- Piston for a double-acting gripper cylinder: 16 mm honed, hard-anodised bore, 5.9 mm stroke, air at 2 to 8 bar, four cycles a second, greased once.
- Datum: the flat cylinder floor, with the piston at the bottom, where it must stop on the floor.
- Air enters from the side through a 1.5 mm hole centred 1.4 mm above the floor. It must start the piston from rest.
- Rod: 5.96 mm, through the middle. Its 12 mm collar has its underside at 13 mm, and its end is 10.17 mm below that. A 9 x 0.8 mm washer and an M3 button head, 1.65 mm high, clamp from below.
- To carry: an O-ring 12 x 2 for the bore, an O-ring 5.8 x 1 round the rod, and a ring magnet 15 x 10 x 4 mm, read from outside.
- Quantity: 4,000 a year.

Acetal is light and slides on the anodised bore without scoring it. It is turned from rod, because a moulded piston would have a parting line across the seal groove.

The foot is 12.5 mm across and 2.5 mm high, so incoming air finds a free ring round it. A slot 1.5 mm wide and 1 mm deep across the underside lets air under the foot as well.

A recess 2.8 mm deep hides washer and screw head, 2.45 mm together, so the foot and not the screw meets the floor. The web above it is 10.2 mm, 0.03 mm more than the rod's length there, which gives the clamp its nip.

The main seal's groove is 12.5 mm in diameter and 2.65 mm wide. The magnet drops over a 9.8 mm hub at the top with 0.2 mm of height to spare, and the collar keeps it in. The rod's O-ring lies in a step under the collar.

CAD program (build123d, mm):

```python
"""Piston."""

from build123d import *

LEAD_IN = 0.3
EDGE_BREAK = 0.2
PISTON_D, PISTON_L = 15.9, 13
STOP_D, STOP_H = 12.5, 2.5
RECESS_D, RECESS_DEPTH = 9.4, 2.8  # for screw and washer
AIR_SLOT_W, AIR_SLOT_DEPTH = 1.5, 1  # lets air under the stop
PISTON_GROOVE_D, PISTON_GROOVE_W, PISTON_GROOVE_Z = 12.5, 2.65, 4.3
CORE_GROOVE_D, CORE_GROOVE_W = 7.6, 1.4  # for the seal between piston and rod
MAGNET_BORE = 10
MAGNET_H = 4
MAGNET_PLAY = 0.2
ROD_D = 6
ON_BASE = (Align.CENTER, Align.CENTER, Align.MIN)


def half_section(*corners):
    """A turned shape's section from its (diameter, z) corners, to be revolved about Z."""
    with BuildSketch(Plane.XZ) as section:
        with BuildLine():
            Polyline(*[(d / 2, z) for d, z in corners], close=True)
        make_face()
    return section.sketch


MAGNET_Z = PISTON_L - MAGNET_H - MAGNET_PLAY
MAGNET_HUB_D = MAGNET_BORE - MAGNET_PLAY
CORE_GROOVE_Z = PISTON_L - CORE_GROOVE_W

groove_top = PISTON_GROOVE_Z + PISTON_GROOVE_W
with BuildPart() as piston:
    revolve(half_section(
        (RECESS_D + 2 * EDGE_BREAK, 0), (STOP_D - 2 * LEAD_IN, 0), (STOP_D, LEAD_IN), (STOP_D, STOP_H),
        (PISTON_D - 2 * LEAD_IN, STOP_H), (PISTON_D, STOP_H + LEAD_IN),
        (PISTON_D, PISTON_GROOVE_Z), (PISTON_GROOVE_D, PISTON_GROOVE_Z), (PISTON_GROOVE_D, groove_top), (PISTON_D, groove_top),
        (PISTON_D, MAGNET_Z - LEAD_IN), (PISTON_D - 2 * LEAD_IN, MAGNET_Z), (MAGNET_HUB_D, MAGNET_Z),
        (MAGNET_HUB_D, PISTON_L - LEAD_IN), (MAGNET_HUB_D - 2 * LEAD_IN, PISTON_L),
        (CORE_GROOVE_D + 2 * EDGE_BREAK, PISTON_L), (CORE_GROOVE_D, PISTON_L - EDGE_BREAK), (CORE_GROOVE_D, CORE_GROOVE_Z),
        (ROD_D, CORE_GROOVE_Z), (ROD_D, RECESS_DEPTH), (RECESS_D, RECESS_DEPTH), (RECESS_D, EDGE_BREAK)), Axis.Z)
    Box(PISTON_D, AIR_SLOT_W, AIR_SLOT_DEPTH, align=ON_BASE, mode=Mode.SUBTRACT)

result = piston.part
```
